- A robot's wrist reducer comes without bearings for its input shaft. This part closes its back and holds the bearing next to the belt.
- Datum: the reducer's back face, Ø80, with a Ø36 opening and twelve M3 holes on Ø74. Ten take screws. The two at ±60° take hexagon posts, 5.5 mm across flats, that stand on this face.
- Bearing: 608-2RS, sealed on both sides, 8 × 22 × 7 mm.
- The belt pulley starts 2.5 mm outside the datum. The reducer's cam spins from 6.7 mm inside it.
- Belt pull is 90 N, 11 mm outside the datum. A second bearing stands 20 mm inside it.
- Grease inside; 300 a year.

There are 9.2 mm between cam and pulley, and a 7 mm bearing has to go in. The flange is 2 mm thick, 0.5 mm short of the pulley, and a pilot reaches 6 mm into the reducer, 0.7 mm short of the cam. The bearing sits in the pilot against a 1 mm lip on the belt's side, so its middle is 2.5 mm inside the datum.

The load there is 90 × (11 + 20) / 17.5 = 159 N, light for a 608. The bearing's seat is 0.01 mm under its outside diameter for a light press, and the pilot has 0.03 mm play in the Ø36 opening. Pilot, flange face and seat are turned in one chucking, so the shaft runs true to the gear.

Ten clearance holes share the reducer's own screws. Two notches 8 mm wide, open at the rim, let the posts stand directly on the reducer. It is made of 7075. A flange sealant on the reducer's back face and the bearing's own seals keep the grease in.

CAD program (FreeCAD, mm):

```python
"""J5 input housing. Shuts the reducer's back, and carries the bearing that takes the belt's pull; it is notched round the two hexagon posts.
The datum, the reducer's back face, is at z = -8; the belt lies toward -z."""

import math
import FreeCAD as App
import Part
from FreeCAD import Vector

LEAD_IN = 0.5
FIT = 0.03
CLEAR = {3: 3.4, 4: 4.5, 5: 5.5, 6: 6.6, 8: 9, 10: 11}
J5_BOLTS, J5_POST_ANGLE = 74, 60
J5_POST_SPOTS = tuple((J5_BOLTS / 2 * math.cos(math.radians(a)), J5_BOLTS / 2 * math.sin(math.radians(a))) for a in (J5_POST_ANGLE, -J5_POST_ANGLE))
J5_UNIT_D, J5_UNIT_T, J5_UNIT_COUNT, J5_UNIT_M = 80, 8, 12, 3
J5_REAR_D, J5_REAR_WIDTH = 22, 7
SMALL_PRESS = 0.01
INPUT_PILOT = 36
INPUT_FLANGE_T = 2
INPUT_LIP = 1
INPUT_NOTCH = 8


def polar(r, angle):
    return (r * math.cos(math.radians(angle)), r * math.sin(math.radians(angle)))


def circle_of(d, count, start=0):
    return tuple(polar(d / 2, start + 360 * k / count) for k in range(count))


def oval(r, length):
    """Half circles about u = 0 and u = length, joined."""
    return Part.Face(Part.Wire([
        Part.Arc(Vector(0, r, 0), Vector(-r, 0, 0), Vector(0, -r, 0)).toShape(),
        Part.LineSegment(Vector(0, -r, 0), Vector(length, -r, 0)).toShape(),
        Part.Arc(Vector(length, -r, 0), Vector(length + r, 0, 0), Vector(length, r, 0)).toShape(),
        Part.LineSegment(Vector(length, r, 0), Vector(0, r, 0)).toShape(),
    ]))


def chamfered(profile):
    """A corner with a third number is broken by that much."""
    points = []
    for before, corner, after in zip(profile[-1:] + profile[:-1], profile, profile[1:] + profile[:1]):
        if len(corner) < 3 or not corner[2]:
            points.append(tuple(corner[:2]))
            continue
        for other in (before, after):
            share = corner[2] / math.dist(corner[:2], other[:2])
            points.append(tuple(c + (o - c) * share for c, o in zip(corner[:2], other)))
    return points


def spin(profile):
    """Revolves (r, z) corners about z."""
    points = [Vector(r, 0, z) for r, z in chamfered(profile)]
    section = Part.Face(Part.makePolygon(points + points[:1]))
    return section.revolve(Vector(0, 0, 0), Vector(0, 0, 1), 360)


SIDES = (1, -1)

INPUT_BACK = -J5_UNIT_T - INPUT_FLANGE_T
J5_REAR_Z = INPUT_BACK + INPUT_LIP
J5_REAR_END = J5_REAR_Z + J5_REAR_WIDTH
INPUT_PROFILE = [(J5_REAR_D / 2 - 1.5, INPUT_BACK), (J5_UNIT_D / 2 - 0.2, INPUT_BACK, 0.3), (J5_UNIT_D / 2 - 0.2, -J5_UNIT_T, 0.3), ((INPUT_PILOT - FIT) / 2, -J5_UNIT_T),
                 ((INPUT_PILOT - FIT) / 2, J5_REAR_END, LEAD_IN), ((J5_REAR_D - SMALL_PRESS) / 2, J5_REAR_END, 0.3), ((J5_REAR_D - SMALL_PRESS) / 2, J5_REAR_Z), (J5_REAR_D / 2 - 1.5, J5_REAR_Z)]


def clear_of(posts, spots):
    return tuple(spot for spot in spots if all(math.dist(spot, post) > 1 for post in posts))


part = spin(INPUT_PROFILE)

cuts = []
for s in SIDES:
    notch = oval(INPUT_NOTCH / 2, INPUT_NOTCH).extrude(Vector(0, 0, INPUT_FLANGE_T))
    notch.translate(Vector(J5_BOLTS / 2, 0, INPUT_BACK))
    notch.rotate(Vector(0, 0, 0), Vector(0, 0, 1), s * J5_POST_ANGLE)
    cuts.append(notch)
for x, y in clear_of(J5_POST_SPOTS, circle_of(J5_BOLTS, J5_UNIT_COUNT)):
    cuts.append(Part.makeCylinder(CLEAR[J5_UNIT_M] / 2, INPUT_FLANGE_T, Vector(x, y, INPUT_BACK)))

result = part.cut(cuts).removeSplitter()
Part.show(result)
```
